- Last stop for the shoulder axis of a robot arm, should the controller fail. There is one at each end of the travel.
- Seat: a reamed blind hole, 20 mm across and 36 mm deep, in a ductile iron housing.
- Datum: the housing's face. A boss on the moving arm strikes anything that stands more than 3 mm above it. The arm's inner floor passes at 26 mm where it comes nearest.
- A polyurethane buffer sleeve, 30 mm outside and 24 mm long, goes over the free end.
- Worst case: about 300 J, struck from the side.
- The housing must survive; the pin may be spent.
- 800 a year.

This part is meant to fail in the right way. A hard pin would snap or pass the whole blow to the iron; a soft one bends and soaks up the energy. So I take S355, turned from bar, blackened and left without heat treatment.

The pin is 60 mm long: 36 mm in the seat and 24 mm free, the length of the sleeve, with 2 mm left to the arm's floor. The boss bears on it between 3 and 24 mm, so the lever is about 13.5 mm. A 20 mm bar goes plastic at 20³ / 6 x 345 = 460 Nm, which is 34 kN there, and rather more as the steel hardens. At 35 to 50 kN, 300 J takes 6 to 9 mm of bending.

It has no groove, step or thread where a crack could start, only a 1 mm chamfer at each end. It is 0.04 mm under the hole, which leaves a film for retaining compound.

The model, in FreeCAD:

```python
"""Stop pin, along z: its inner end is at z = 0, the housing's face at z = 36."""

import FreeCAD as App
import Part
from FreeCAD import Vector

SLIP = 0.04  # a spigot under its seat

d = 20
length = 60
edge = 1

piece = Part.makeCylinder((d - SLIP) / 2, length, Vector(0, 0, 0))
rims = [e for e in piece.Edges if isinstance(e.Curve, Part.Circle)]
piece = piece.makeChamfer(edge, rims)

result = piece
Part.show(result)
```
